- Carries the left side of a robot's wrist in the forearm's fork, and the cross shaft that drives the tool flange through its middle.
- Datum: the forearm's centre plane, measured along the bend axis.
- Wrist body: aluminium, face at 42, bore 36, four M4 threads on 44, O-ring round the bore.
- Fork bearing: 55 × 72 × 9, inner ring from 45.7 to 54.7. The bearing on the far side fixes the axis.
- Cross shaft: two bearings 8 × 19 × 6, at 31 to 37 and 60 to 66; lip seal 10 × 16 × 4 from 55. Grease inside.
- The part goes in from outside, through a 68 bore. A pulley starts at 66.
- Radial load: 1.7 kN at peak roll torque.
- Volume: 300 a year.

Two bearing fits inside and one outside must run true to each other, so this is one turned piece of C45 with those three seats ground. It is blackened against rust.

From the outside in, it has a 55.02 journal for the fork bearing, then a 59 collar. The collar gives the inner ring a 2 mm shoulder, rests on the wrist's face and still passes the 68 bore.

A spigot of 35.7 enters the wrist's 36 bore. The 0.3 mm of play is wanted: the far bearing already fixes the axis, so the trunnion first centres itself in its own bearing and is then tightened. Friction alone holds it after that. Four M4 screws at 6 kN and 0.12 give 2.9 kN, against 1.7.

The screw heads are sunk 8 mm into the outer end, clear of the pulley. Inside, a 19 seat at each end takes the shaft's bearings, with the 16 seal seat behind the outer one and a 13 way between.

CAD program (build123d, mm):

```python
"""Trunnion. Carries the wrist's left side in the fork, and the cross shaft inside it."""

import math
from typing import NamedTuple
from build123d import *

PITCH = {3: 0.5, 4: 0.7, 5: 0.8, 6: 1.0, 8: 1.25, 10: 1.5, 12: 1.75, 14: 1.0, 16: 2.0, 32: 1.5}  # 14 and 32 are the fittings' fine threads
TAP_DRILL = {3: 2.5, 4: 3.3, 5: 4.2, 6: 5.0, 8: 6.8, 10: 8.5, 12: 10.2, 14: 13.0, 16: 14.0, 32: 30.5}
CLEARANCE = {3: 3.4, 4: 4.5, 5: 5.5, 6: 6.6, 8: 9.0, 10: 11.0, 12: 14.0, 16: 18.0}
COUNTERBORE = {3: 6.5, 4: 8.0, 5: 9.5, 6: 11.0, 8: 14.0, 10: 18.0}
DRILL_POINT = 140
LEAD_IN = 0.6
FLIP = Rot(180, 0, 0)


class Holes(NamedTuple):
    """Like holes. Each mouth has its z out of the metal; kind is drill, tap or ream; sink is a counterbore's diameter and depth."""
    name: str
    mouths: list
    d: float
    depth: float
    kind: str = "drill"
    through: bool = True
    sink: tuple = (0, 0)
    point: float = DRILL_POINT


class Bolts(NamedTuple):
    size: int
    pcd: float
    count: int

    @property
    def at(self):
        return [polar(self.pcd / 2, (k + 0.5) * 360 / self.count) for k in range(self.count)]


def polar(r, degrees):
    return r * math.cos(math.radians(degrees)), r * math.sin(math.radians(degrees))


def mouths(place, points, z=0, out=1):
    return [place * Pos(x, y, z) * (Location() if out > 0 else FLIP) for x, y in points]


def clear(name, where, size, depth, sunk=0):
    return Holes(name, where, CLEARANCE[size], depth, sink=(COUNTERBORE[size], sunk) if sunk else (0, 0))


BEARING_FLOAT = 0.3
CHANNEL_X = 55
WRIST_BEARING = (55, 72, 9)
PULLEY_X = 66
BARREL_X = 42
TRUNNION_PILOT, TRUNNION_END, TRUNNION_COLLAR, TRUNNION_BOLTS = 36, 31, 59, Bolts(4, 44, 4)
TRUNNION_FLOAT = 0.3
SHAFT_BEARING, SHAFT_SEAL, SHAFT_WAY = (8, 19, 6), (10, 16, 4), 13  # 698, and a lip seal between the two
SHAFT_SEAL_Z = PULLEY_X - SHAFT_BEARING[2] - 1 - SHAFT_SEAL[2]
TRUNNION_HOLES = clear("screws", mouths(Location(), TRUNNION_BOLTS.at, PULLEY_X), 4, PULLEY_X - BARREL_X, 8)


def section(points, plane=Plane.XZ):
    """A closed outline through points, on a plane."""
    with BuildSketch(plane) as outline:
        with BuildLine():
            Polyline(*points, close=True)
        make_face()
    return outline.sketch


def turned(points):
    """A solid of revolution about z, through (radius, z)."""
    return Solid.revolve(section(points).face(), 360, Axis.Z)


def hole_room(h):
    """The room of one hole. A blind one has its tap drill's or reamer's run-out and ends in the drill's point."""
    r, top = h.d / 2, 1
    side = [(0, top), (h.sink[0] / 2, top), (h.sink[0] / 2, -h.sink[1]), (r, -h.sink[1])] if h.sink[0] else [(0, top), (r, top)]
    if h.through:
        return turned([*side, (r, -h.depth - 1), (0, -h.depth - 1)])
    core, end = pilot(h)
    run_out = [(core / 2, -h.depth), (core / 2, -end)] if end > h.depth else []
    return turned([*side, (r, -h.depth), *run_out, (0, -end - core / 2 / math.tan(math.radians(h.point / 2)))])


def pilot(h):
    """Diameter and depth of a hole's drill; it runs on past a tap or reamer."""
    if h.kind == "drill":
        return h.d, h.depth
    return (TAP_DRILL[h.d], h.depth + 3 * PITCH[h.d]) if h.kind == "tap" else (round(h.d - 0.2, 1), h.depth + 0.6)


def drill(*patterns):
    rooms = [mouth * room for h in patterns for room in [hole_room(h)] for mouth in h.mouths]
    add(rooms, mode=Mode.SUBTRACT)


def trunnion_profile():
    pilot_r, journal, seat, c = (TRUNNION_PILOT - TRUNNION_FLOAT) / 2, (WRIST_BEARING[0] + 0.02) / 2, SHAFT_BEARING[1] / 2, LEAD_IN
    shoulder, seal, way, w = CHANNEL_X - BEARING_FLOAT - WRIST_BEARING[2], SHAFT_SEAL[1] / 2, SHAFT_WAY / 2, SHAFT_BEARING[2]
    return [(seat + c, TRUNNION_END), (pilot_r - c, TRUNNION_END), (pilot_r, TRUNNION_END + c), (pilot_r, BARREL_X), (TRUNNION_COLLAR / 2, BARREL_X), (TRUNNION_COLLAR / 2, shoulder), (journal, shoulder),
            (journal, PULLEY_X - c), (journal - c, PULLEY_X), (seat + c, PULLEY_X), (seat, PULLEY_X - c), (seat, PULLEY_X - w), (seal + c / 2, PULLEY_X - w), (seal, PULLEY_X - w - c / 2), (seal, SHAFT_SEAL_Z),
            (way, SHAFT_SEAL_Z), (way, TRUNNION_END + w), (seat, TRUNNION_END + w), (seat, TRUNNION_END + c)]


with BuildPart() as trunnion:
    revolve(section(trunnion_profile()), Axis.Z)
    drill(TRUNNION_HOLES)

result = trunnion.part
```
